Two flat bars slide end to end in the pelvic beam of a walking exoskeleton and set its hip width. I need the piece that presses on both at once, so that one hand knob keeps the setting.

Measure from the beam's middle. Each bar is 39.9 mm wide, and its inner end stands anywhere from 4 to 44 mm out. An 18 mm wide opening runs through each bar, from 8 to 34 mm behind that end. The knob's M10 stud pushes at the middle with about 1,000 N.

The piece lies in a pocket of the cap over the bars: 111 × 29 mm, corner radius 7 mm, 8.6 mm from the bars' faces to its floor. The cap guides the bars and takes the wearer's loads; this piece only clamps. Indoor use, and every gram counts. 50 a year.

With the bars at their widest, the piece bridges 88 mm and must still reach both. At 110 mm long it overlaps each bar's end by 11 mm. It is 28 mm wide, so it bears on the solid strips beside the bars' openings.

I cut it by laser from 8 mm 7075-T6 plate, then tumble and anodise it. That leaves 0.6 mm in the pocket for the clamping stroke. The 7 mm corners follow the pocket's.

In the middle, 1,000 N over 88 mm gives 22 N m, and 28 × 8 mm bears that at 74 MPa. The moment falls toward the ends, so two windows 16 mm wide, from 17 to 49 mm out, take mass away there. Beside them the stress stays under 80 MPa. The middle stays solid under the stud.

CAD program (CadQuery, mm):

```python
"""Clamp gib. Lies in the cap's pocket; the knob presses it onto both width bars, so that they keep their setting."""

import cadquery as cq

POCKET_R = 7
GIB_L = 110
GIB_W = 28
GIB_T = 8
GIB_WINDOW = (25, 41, 16)  # centres and width

x0, x1, width = GIB_WINDOW
middle = (x0 + x1) / 2

gib = (
    cq.Workplane("XY")
    .box(GIB_L, GIB_W, GIB_T, centered=(True, True, False))
    .edges("|Z")
    .fillet(POCKET_R)
)
windows = (
    cq.Workplane("XY")
    .pushPoints([(-middle, 0), (middle, 0)])
    .slot2D(x1 - x0 + width, width)
    .extrude(GIB_T)
)

result = gib.cut(windows)
```
